Five equal posts join a robot's steel base plate to the aluminium deck above it, and we need 200 posts a year. The base plate's top and the deck's underside must stand 130 mm apart. Both plates have a 6.6 mm hole on each post's axis; the base plate is 12 mm thick and countersunk from below, the deck is 5 mm thick.

The deck carries about 26 kg of tower, electronics and covers. If someone pushes the robot at shoulder height, a post sees up to about 450 N, in tension or compression. Either plate must come off without reaching the post from the side. The air is damp, but no water runs here.

A plain round bar with a thread in each end does this job, so the post is 16 mm bright bar in 6061-T6, faced to 130 mm and left bare, as 6061 stands damp air. The length is the size that matters most to the neighbours: all five must be equal, or the deck is pulled out of flat.

Strength hardly counts. 450 N on the section beside the thread, 173 mm2, is 2.6 MPa. The diameter is set by the seat instead: round an M6 thread it leaves a ring more than 4 mm wide, which keeps the post square to the plates.

Each thread is 14 mm deep, which lets a screw engage by two diameters in the soft aluminium. The drilled hole runs 4 mm further to give the tap room. A 0.6 mm chamfer takes the burr off the ends, so that they seat flat.

CAD program (build123d, mm):

```python
"""Deck post."""

from build123d import *

PLATE_Z = 20
PLATE_T = 12
FLOOR = PLATE_Z + PLATE_T
WHEEL_D = 170
AXLE_Z = WHEEL_D / 2
TRAVEL = 10
GUIDE_T = 12
CARRIER_H = 50
CARRIER_Z = (AXLE_Z - CARRIER_H / 2, AXLE_Z + CARRIER_H / 2)
BUFFER_H = 30
GUIDE_TOP = CARRIER_Z[1] + TRAVEL + BUFFER_H  # underside of the wheel guides' blocks, which are screwed up against the deck
TAP_DRILL, DRILL_POINT, DRILL_PAST, BAR_EDGE = 5, 1.5, 4, 0.6  # for M6
DECK_Z = GUIDE_TOP + GUIDE_T
POST_D = 16
POST_THREAD = 14


def turned(profile):
    """A solid of revolution about z, from its (radius, height) corners."""
    with BuildPart() as part:
        with BuildSketch(Plane.XZ):
            Polygon(*profile, align=None)
        revolve(axis=Axis.Z)
    return part.part


d = POST_D
length = DECK_Z - FLOOR

deep = POST_THREAD + DRILL_PAST
end = [(0, deep + DRILL_POINT), (TAP_DRILL / 2, deep), (TAP_DRILL / 2, POST_THREAD), (3, POST_THREAD), (3, 0), (d / 2 - BAR_EDGE, 0), (d / 2, BAR_EDGE)]

result = turned(end + [(r, length - z) for r, z in end[::-1]])
```
